We need the lower half of a survey drone's oval hull, to keep rain and dust off the electronics. The arms' loads go into a metal frame inside, so the shell carries only itself.

Datum: the seam plane, hull centre. At the seam it meets the upper half, 282 × 442 mm outside. Six bands, 2 mm thick, are glued inside between the arm tubes; they reach 16 mm to either side of the seam, line the halves up and lap the joint. Six arm tubes, 40 mm across, leave radially in the seam plane, every 60° from the x axis, and must be sealed against rain.

Below, a belly plate of 158 × 210 mm with 51 mm corners closes the hull. Its upper face lies 59 mm under the seam, with a soft seal in a 2 mm gap. Equipment on that plate, 126 × 186 mm with corners rounded by 40 mm, must pass into the hull from below. Eight 6 mm spacers stand on the plate at (±74, ±30) and (±32, ±100) and go up through the shell; their 10 mm flanges are bonded on its floor, and hold it against the push of the seal.

40 a year; the outside is in full view and stands in the sun. There is little money for tooling.

The shell is a light cover, needed 40 times a year, so it is formed from PC-ABS sheet in a hollow tool. The outside then takes the tool's face, which suits the paint against the sun and the fit to the upper half. The oval is widest at the seam and narrows all the way down, so it leaves the tool.

The flanks are 1.6 mm thick. The floor draws down to 1.2 mm, and lies 57 mm under the seam to leave the 2 mm gap for the seal.

A router then cuts the openings. The belly opening is 136 × 188 mm with 40 mm corners, which passes the equipment and leaves an 11 mm land over the plate's edge for the seal. The eight spacer holes are 6.5 mm. Half-round notches of 20.2 mm radius leave 0.2 mm round each arm tube for adhesive, and the rim stops 0.05 mm short of the seam plane for its half of the bond line.

The part in FreeCAD (millimetres):

```python
"""Lower shell."""

from math import cos, radians, sin

import FreeCAD as App
import Part
from FreeCAD import Vector

BEARINGS = (300, 0, 60, 120, 180, 240)
HULL_X, HULL_Y, WALL = 141, 221, 1.6
LOWER = ((HULL_X, 78, 2), (HULL_Y, 78, 2.25))
BELLY_H, BELLY_WALL = 57, 1.2  # the floor draws thinner than the flanks
BOND = 0.1
STUB_D = 40
SIDE_ROOT = 100
BELLY_W = 158
BELLY_L = 210
BELLY_CORNER = 51
BELLY_LAND = 11
BELLY_SCREWS = ((74, 30), (32, 100))
NOSE_HOLE = 6.5


def quarters(x, y):
    return [(x, y), (-x, y), (-x, -y), (x, -y)]


BELLY_HOLES = [p for at in BELLY_SCREWS for p in quarters(*at)]


def half_size(profile, h, wall=0):
    """Half the hull's width or length at h from the arms' plane; with wall, that of the room inside."""
    size, close, power = profile
    ways = [radians(a) for a in range(0, 91, 3)]
    return min(size * (1 - ((h + wall * sin(a)) / close) ** power) ** (1 / power) - wall * cos(a) for a in ways)


def ovals(rows):
    """A solid through level ellipses: rows of height, half width, half length."""
    wires = []
    for z, x, y in rows:
        ellipse = Part.Ellipse(Vector(0, y, z), Vector(-x, 0, z), Vector(0, 0, z))
        wires.append(Part.Wire([ellipse.toShape()]))
    return Part.makeLoft(wires, True, False, False, 8)


def hull_form(profiles, height, way, wall=0):
    levels = [height * sin(radians(10 * k)) / sin(radians(70)) for k in range(8)]
    return ovals([(way * h, *(half_size(p, h, wall) for p in profiles)) for h in levels])


def belly_opening():
    width, length = BELLY_W - 2 * BELLY_LAND, BELLY_L - 2 * BELLY_LAND
    box = Part.makeBox(width, length, 2 * WALL, Vector(-width / 2, -length / 2, -BELLY_H))
    corners = [e for e in box.Edges if e.BoundBox.ZLength > WALL]
    return box.makeFillet(BELLY_CORNER - BELLY_LAND, corners)


def stub_notches():
    for a in BEARINGS:
        notch = Part.makeCylinder(STUB_D / 2 + 2 * BOND, HULL_Y, Vector(SIDE_ROOT, 0, 0), Vector(1, 0, 0))
        yield notch.rotated(Vector(0, 0, 0), Vector(0, 0, 1), a)


shell = hull_form(LOWER, BELLY_H, -1)
shell = shell.cut(hull_form(LOWER, BELLY_H - BELLY_WALL, -1, WALL))
shell = shell.cut(belly_opening())
for x, y in BELLY_HOLES:
    shell = shell.cut(Part.makeCylinder(NOSE_HOLE / 2, 2 * WALL, Vector(x, y, -BELLY_H)))
# the bond line between the halves
shell = shell.cut(Part.makeBox(3 * HULL_X, 3 * HULL_Y, BOND, Vector(-1.5 * HULL_X, -1.5 * HULL_Y, -BOND / 2)))
for notch in stub_notches():
    shell = shell.cut(notch)

result = shell
Part.show(result)
```
